- Job: seal a cast aluminium cover on the round end of a robot's elbow, against overspray and splashed water. Some gear grease may reach it from inside.
- Elbow: a milled rim, 184 mm outside, with an as-cast bore of 156 mm; six M5 threads on a 169 mm circle, evenly spaced.
- Cover: a milled flat flange of the same outside diameter. Its eight-sided opening reaches at most 67 mm from the centre.
- Both faces are flat, with no groove and no step to limit the squeeze. They should end up 0.8 mm apart.
- It must survive the cover being taken off for service.
- 200 a year.

Two flat faces with no groove call for a flat gasket, cut from sheet. NBR stands grease as well as water. Paint solvents swell it, but overspray reaches only its 0.8 mm outer edge; if that is found swollen when the cover is off, the gasket is replaced. I take 1 mm sheet, which the screws squeeze by a fifth to the 0.8 mm gap.

The outside is 184 mm, flush with the rim. The inside is 150 mm, 3 mm a side smaller than the bore, so the whole rim stays covered where the cast bore wanders; the cover's flange still backs it there.

The six holes are 5.5 mm. They leave 4.75 mm of rubber outside them and 6.75 mm inside, of which 3.75 mm lies on the rim and is squeezed, so the seal runs unbroken past every screw. One closed ring has no joints to leak.

CAD program (FreeCAD, mm):

```python
"""Drum gasket."""

import math
import FreeCAD as App
import Part
from FreeCAD import Vector

GASKET = 1
CLEAR = {3: 3.4, 4: 4.5, 5: 5.5, 6: 6.6, 8: 9, 10: 11, 12: 13.5, 16: 18}


def polar(r, degrees):
    return r * math.cos(math.radians(degrees)), r * math.sin(math.radians(degrees))


def circle_of(count, pcd, first=0, centre=(0, 0)):
    return [(centre[0] + u, centre[1] + v) for u, v in (polar(pcd / 2, first + 360 * k / count) for k in range(count))]


DRUM_R = 94
DRUM_ROOM_R = 78
DRUM_SPOTS = circle_of(6, 169, 0)


def sized(spots, d):
    return [(*spot, d) for spot in spots]


rounds = [(0, 0, 2 * DRUM_ROOM_R - 6), *sized(DRUM_SPOTS, CLEAR[5])]  # x, y, diameter

piece = Part.makeCylinder((2 * DRUM_R - 4) / 2, GASKET)
piece = piece.cut([Part.makeCylinder(d / 2, GASKET + 2, Vector(x, y, -1)) for x, y, d in rounds])

result = piece
Part.show(result)
```
